- Roofs the front part of a linear drive against drips and dirt. Datum: mid-length (x), the rear face of the front wall (y, backward), the base plate's top (z).
- Two end posts, inner faces at x = ±325. Each has M3 threads at y 9 and 23, z 65.
- Moving towers pass behind, their front at y 32, along most of the length.
- The drive's fixed parts below reach z 37.
- A light cable loop lies on top and rolls as the towers move. It must find no screw or edge in its way there.
- Only the ends can carry it. It may sag 1 mm under its own weight.
- Solvent drips possible; cleanroom.
- 200 needed yearly.

A strip 650 mm long, held only at its ends, is mostly a question of sag. Flat 1.5 mm stainless sheet, 28 mm deep, would hang about 5 mm under its own weight. I fold its front edge down into a lip 9 mm high, which makes the section some thirty times as stiff; the sag falls to about 0.2 mm.

The top face lies at z 57.5 and runs from y 2 to y 30, so 2 mm stay free to the wall and 2 mm to the towers. The lip ends at z 48.5, well above the drive.

At each end an ear turns up 15 mm against the post and takes two M3 screws from inside. That keeps screw heads off the face where the cable rolls. Lip and ears stop short of each other at the corners, so all three bends can be made on the brake without a weld. Stainless 304 stands the drips.

The model, in CadQuery:

```python
"""Front scan cover. The origin lies at mid-length, 100 mm in front of the front wall's rear face and 15 mm below the base plate's top."""

import cadquery as cq

CLEAR = {2: 2.2, 3: 3.4, 4: 4.5, 5: 5.5, 6: 6.6}
HALF = 340
PANEL_T = 1.5
POST_T = 15
SCAN_COVER_Z = 71
SCAN_COVER_Y = {"front": (102, 130), "rear": (144, 206)}
SCAN_COVER_SCREW_Y, SCAN_COVER_SCREW_Z = {"front": (109, 123), "rear": (155, 185)}, 80

which = "front"

end, (front, back), top = HALF - POST_T, SCAN_COVER_Y[which], SCAN_COVER_Z + PANEL_T

# Panel with a screw flange turned up at each end
channel = (
    cq.Workplane("XZ", origin=(0, back, 0))
    .polyline([
        (-end, SCAN_COVER_Z + 15),
        (-end, SCAN_COVER_Z),
        (end, SCAN_COVER_Z),
        (end, SCAN_COVER_Z + 15),
        (end - PANEL_T, SCAN_COVER_Z + 15),
        (end - PANEL_T, top),
        (-end + PANEL_T, top),
        (-end + PANEL_T, SCAN_COVER_Z + 15),
    ])
    .close()
    .extrude(back - front - 2 * PANEL_T)
    .edges("|Y").edges(">>Z[1]").fillet(PANEL_T)
    .edges("|Y").edges("<Z").fillet(2 * PANEL_T)
)

# Front lip, turned down
lip = (
    cq.Workplane("YZ")
    .polyline([
        (back, top),
        (front, top),
        (front, top - 9),
        (front + PANEL_T, top - 9),
        (front + PANEL_T, SCAN_COVER_Z),
        (back, SCAN_COVER_Z),
    ])
    .close()
    .extrude(end - 2 * PANEL_T, both=True)
    .edges("|X").edges(cq.selectors.NearestToPointSelector((0, front + PANEL_T, SCAN_COVER_Z))).fillet(PANEL_T)
    .edges("|X").edges(cq.selectors.NearestToPointSelector((0, front, top))).fillet(2 * PANEL_T)
)

# Screw holes through both end flanges
screws = (
    cq.Workplane("YZ")
    .pushPoints([(y, SCAN_COVER_SCREW_Z) for y in SCAN_COVER_SCREW_Y[which]])
    .circle(CLEAR[3] / 2)
    .extrude(end, both=True)
)

result = channel.union(lip).cut(screws)
```
